In the last stage of a planetary gearhead, three planets push this part round and it turns the output shaft. Take the rear face of the shaft's ball bearing as zero and measure backwards, towards the motor.

The shaft's end reaches 7.9 mm and measures 6.54 mm over its straight knurl. The bearing's inner ring is 11.8 mm outside; its outer ring and the flange round it stand still, flush with zero. Forward thrust from the shaft must reach the inner ring through this part.

The planets run on hardened 3 x 10 mm dowels, 7.5 mm from the axis and 120 degrees apart. The dowels project backwards from 7.9 to 13.7 mm. Everything turns inside a ring gear with a 23.2 mm bore.

Speed is 168 rpm, both ways, in grease. Torque is 0.7 Nm, or 1.4 Nm when the driven machine jams. We make 1,000 a year.

The carrier is a disc with a short hub, turned from free-cutting 11SMnPb30, then drilled and reamed. The hardened dowels take the wear, so the disc itself can stay soft. Soft steel also lets the shaft's knurl bite.

The disc is 22 mm across, 0.6 mm clear of the ring's teeth all round, and 6 mm thick. Each dowel sits 4.2 mm deep in a 2.98 mm hole, a 0.02 mm press fit. In a jam it feels 1.4 / 3 / 0.0075 = 62 N. The three holes are reamed in one jig, because the planets share the load only if their spacing is true.

The hub is 11 mm across and 1.9 mm long. It bears on the bearing's inner ring alone and holds the disc off the standing parts.

The 6.5 mm bore runs the full 7.9 mm, so the knurl has all the length there is. In a jam it holds 1.4 / 0.00325 = 430 N. A 0.3 mm chamfer at the hub end leads the shaft in.

The part in CadQuery (millimetres):

```python
"""Output carrier. Its hub bears on the ball bearing's inner ring.

z = 0 is the disc's rear face, 7.9 mm behind the bearing's; z runs forward, towards the bearing.
"""

import cadquery as cq

TIGHT = 0.02                                    # press fit of the dowels in their reamed holes, on the diameter
EDGE = 0.3
MOTOR_L = 57
GROOVE_W = 1
SPIGOT_L = 5
COVER_L = 12
ADAPTER_L = 6
FLANGE_L = SPIGOT_L + GROOVE_W
MODULE = 0.5
SUN_Z, PLANET_Z, PLANETS = 12, 18, 3
ORBIT_R = MODULE * (SUN_Z + PLANET_Z) / 2
PLANET_L = 6
PIN_D = 3
CARRIER_D, CARRIER_L = 22, 5
OUT_CARRIER_L, OUT_HUB_D, OUT_SEAT_D = 6, 11, 6.5
THRUST_T = 0.5
FLOAT = 0.3                                     # end play of each set of planets
GEAR_L = 47
RECESS_L = 14.5
COVER_Y = 20
CAN_Y = COVER_Y + COVER_L
CAN_L = MOTOR_L - COVER_L
FLANGE_Y = CAN_Y + CAN_L - SPIGOT_L
GEAR_Y = FLANGE_Y + FLANGE_L
RING_Y = GEAR_Y + ADAPTER_L
PLANET_ROOM = THRUST_T + PLANET_L + FLOAT
CARRIER_Y = RING_Y + PLANET_ROOM
STAGE2_Y = CARRIER_Y + CARRIER_L
OUT_CARRIER_Y = STAGE2_Y + PLANET_ROOM
OUT_FLANGE_Y = GEAR_Y + GEAR_L - RECESS_L
OUT_SEAT_L = OUT_FLANGE_Y - OUT_CARRIER_Y


result = (
    cq.Workplane("XY")
    .circle(CARRIER_D / 2)
    .extrude(OUT_CARRIER_L)
    .edges("%CIRCLE")
    .chamfer(EDGE)
    .faces(">Z")
    .workplane()
    .circle(OUT_HUB_D / 2)
    .extrude(OUT_SEAT_L - OUT_CARRIER_L)
    .faces(">Z")
    .workplane()
    .hole(OUT_SEAT_D)
    .faces(">Z")
    .edges(cq.selectors.RadiusNthSelector(0))
    .chamfer(EDGE)
    .copyWorkplane(cq.Workplane("XY"))
    .polarArray(ORBIT_R, 0, 360, PLANETS)
    .circle((PIN_D - TIGHT) / 2)
    .cutThruAll()
)
```
